Two wheel drives enter the head of a low driverless truck through one large opening in its base plate, and that opening must be shut against spray and dirt from washed floors. The plate's underside is 15 mm above the floor. With x forward from the rear wall and y from the middle, the opening runs from x 98 to 203 in the centre. On each side it widens back to x 44 between y 168 and 286, and forward to x 209.5 between y 200 and 256. Beyond y 262.5 only two notches are open, x 44 to 78 and x 127 to 163. The 125 mm tyres turn about x 145, 62.5 mm above the floor, between y 205 and 255, with a cap of 113 mm diameter out to y 261. Their carrier plates, y 184 to 197, reach down to 14.5 mm. Wheels and carriers move 1.5 mm up and 4.9 mm down. The motors between them sink with them, to 15.6 mm above the floor. A steel guard stands on the plate over each tyre, from y 199 to 265. Its rear and inboard walls hang over the opening, 6.4 mm above the plate's underside, and the inboard wall has a notch 104 mm wide, open downward, through which the drive drops out. Floor lamps of 8 mm at x 223, y ±212 must stay free. The cover comes off for every tyre change, and ground clearance is scarce. 300 a year.

Every millimetre here comes off the ground clearance, so the pan is a flat 1.9 mm sheet of DC01 that leaves 13.1 mm, or 11.6 mm once the payload has pressed the wheels up by their 1.5 mm. It carries only itself. It is laser-cut, has no bends and is powder coated against the wet.

The outline runs from x 80 to 215 in the centre and from x 30 at the sides. It laps the opening by 11 to 18 mm along most edges, but by only 5.5 mm in front of the wheels and hardly at all at the front outer corners. The front edge stops 4 mm short of the lamps.

Each wheel gets a slot 98 mm long from y 202 to 263. With the wheel fully down the tyre is 91 mm long at this level, which leaves about 3 mm at each end, and the cap has 2 mm at its side. A shorter slot of 74 mm joins it for the carrier. At ride height, though, the tyre is only 81 mm long at this level and the carrier 55 mm, so 8 to 9 mm stay open at each end. Through a bare carrier slot spray would get straight into the head. So a strip of 1 mm EPDM rubber, 110 by 19 mm, lies right across each carrier slot, from x 90 to 200 and y 183 to 202, glued on the coated top of the pan at the slot's two ends only. One just as wide as the carrier would leave 2 mm open on both sides of it; this one leaves 1 mm inboard, and outboard it also passes under the flange of the wheel's spindle, which does not turn and hangs 1 mm lower than the carrier. The flange presses the strip down at ride height to 12.5 mm above the floor, 0.6 mm below the pan; under the payload the pan is the lower of the two. The carrier stretches it by about 5% when fully down, from 74 to 77.7 mm.

What comes up beside the tyre meets its guard, but can pass through the notch, through a 38 mm one for the cap's hub in the outer wall, and under the rear and inboard walls. The pan cannot stop that. The guard's designer is asked for aprons of 1 mm rubber, glued to the outside of the rear and inboard walls and reaching 6.4 mm below them, down to the pan and its strip, the inboard one also closing the notch's lower corners up to the drive; and for a flap of the same rubber over the outer notch, from the pan up to 40 mm above the floor, just under the cap's hub. They bend aside when the drive drops out, and leave only the running gaps round the drive. Until the guards have them, spray from beside the tyres still gets into the head. Ten M3 screws hold the pan, countersunk so that no head hangs below it.

The part in CadQuery (millimetres):

```python
"""Belly pan. Its underside is at z = 0, which is 13.1 above the floor; x and y are the truck's."""

import cadquery as cq

T_PAN = 1.9
SINK = 2.24  # ISO 10642 head, in thread diameters
SIDES = (-1, 1)  # right, left
AXLE_X = 145
PAN = [(80, 155), (30, 155), (30, 297), (190, 297), (215, 245)]
PAN_SLOTS, PAN_HOLE = [(98, (202, 263)), (74, (182, 210))], 4.2  # length, and from y to y: for the tyre and its carrier plate, whose slot is covered by a rubber strip 110 x 19 x 1, glued on top at its ends
PAN_SCREWS = [(x, s * y) for x, y in ((37, 190), (37, 290), (145, 290), (209, 120), (88, 70)) for s in SIDES]


def both_sides(half):
    """An outline from its left half, which runs from the rear to the front."""
    return [(x, -y) for x, y in half] + half[::-1]


pan = cq.Workplane("XY").polyline(both_sides(PAN)).close().extrude(T_PAN)
for length, span in PAN_SLOTS:
    pan = pan.cut(
        cq.Workplane("XY")
        .pushPoints([(AXLE_X, s * sum(span) / 2) for s in SIDES])
        .rect(length, span[1] - span[0])
        .extrude(T_PAN)
    )
pan = pan.edges("|Z").fillet(4)
pan = (
    pan.faces("<Z")
    .workplane(origin=(0, 0, 0))
    .pushPoints(PAN_SCREWS)
    .cskHole(PAN_HOLE, SINK * 3, 90)
)

result = pan
```
